Level tie inside the chest of a robot's welded steel mast. It also carries the chest cover and passes the wiring.

- Datum: the mast's axis; x to the side, y to the rear.
- Four upright square tubes, 20 x 20 mm, with centres at x ±55 and y ±38.
- A screen's mounting plate is welded across the rear tubes' back faces, so nothing may stand beyond y = 48 there.
- The chest cover's rib rests on this part and is held by two M4 screws from above, at x ±75, y 20. It weighs about 1 kg and gets shoved with some 50 N.
- A cable loom 12 mm thick climbs the axis, in a rubber grommet made for a 20 mm hole in 3 mm sheet.
- A panel socket for the arm's cable needs a 12.2 mm hole close to the loom.
- Dry indoor air; 200 a year.

The part has to be welded to steel tubes, so it is S235. The grommet is made for 3 mm sheet, and 3 mm also gives an M4 screw about four turns of thread, enough for a light cover. Laser cutting makes every opening in one pass; the two threads are tapped afterwards, and the plate is coated with the finished mast.

Its corners are notched for the tubes with 0.2 mm of play at the sides, so it locates all four before welding. Between the tubes it runs to y ±48, flush with their faces, which leaves the screen's plate free to lie flat.

The screws stand outside the tubes. Two lugs therefore reach out between front and rear tubes to x ±82, 60 mm wide, and give the cover's rib a flat seat.

The loom's 20 mm hole is on the axis and the socket's 12.2 mm hole is 26 mm to one side. A 22 x 44 mm slot lies on the other side.

The model, in OpenSCAD:

```openscad
// Chest plate.

$fn = 96;

SIDES = [-1, 1];
TUBE = 20;
TUBE_CORNER = 2;
UPRIGHTS = [110, 76];
CHEST_LUGS = [164, 60];
CHEST_SCREW = [75, 20];
MAST_FACE = (UPRIGHTS[1] + TUBE) / 2;
LIGHT_PLATE = 3;
LOOM_HOLE = 20;
LINK_HOLE = 12.2;
CHEST_LINK = [26, 0];

function grid(pitch, middle = [0, 0]) =
    [for (j = SIDES, i = SIDES) middle + [i * pitch[0], j * pitch[1]] / 2];

function pair(spot) = [for (side = SIDES) [side * spot[0], spot[1]]];

CHEST_HOLES = pair(CHEST_SCREW);

module rounded_rectangle(size, corner) {
    offset(r = corner)
        square([size[0] - 2 * corner, size[1] - 2 * corner], center = true);
}

// Round holes, to be taken from a sketch.
module holes(spots, d) {
    for (spot = spots)
        translate(spot)
            circle(d = d);
}

module window(size, corner, spots) {
    for (spot = spots)
        translate(spot)
            rounded_rectangle(size, corner);
}

// Notches for the uprights, and holes for the loom, a socket and the tapped screws.
module mast_plate_cuts(screws, link) {
    window([TUBE + 0.4, TUBE + 10], TUBE_CORNER, grid([UPRIGHTS[0], UPRIGHTS[1] + 10]));
    window([22, 44], 8, [[-32, 0]]);
    holes([[0, 0]], LOOM_HOLE);
    holes([link], LINK_HOLE);
    holes(screws, 4);
}

module plate() {
    linear_extrude(height = LIGHT_PLATE)
        difference() {
            union() {
                square([UPRIGHTS[0], 2 * MAST_FACE], center = true);
                rounded_rectangle(CHEST_LUGS, 8);
            }
            mast_plate_cuts(CHEST_HOLES, CHEST_LINK);
        }
}

plate();
```
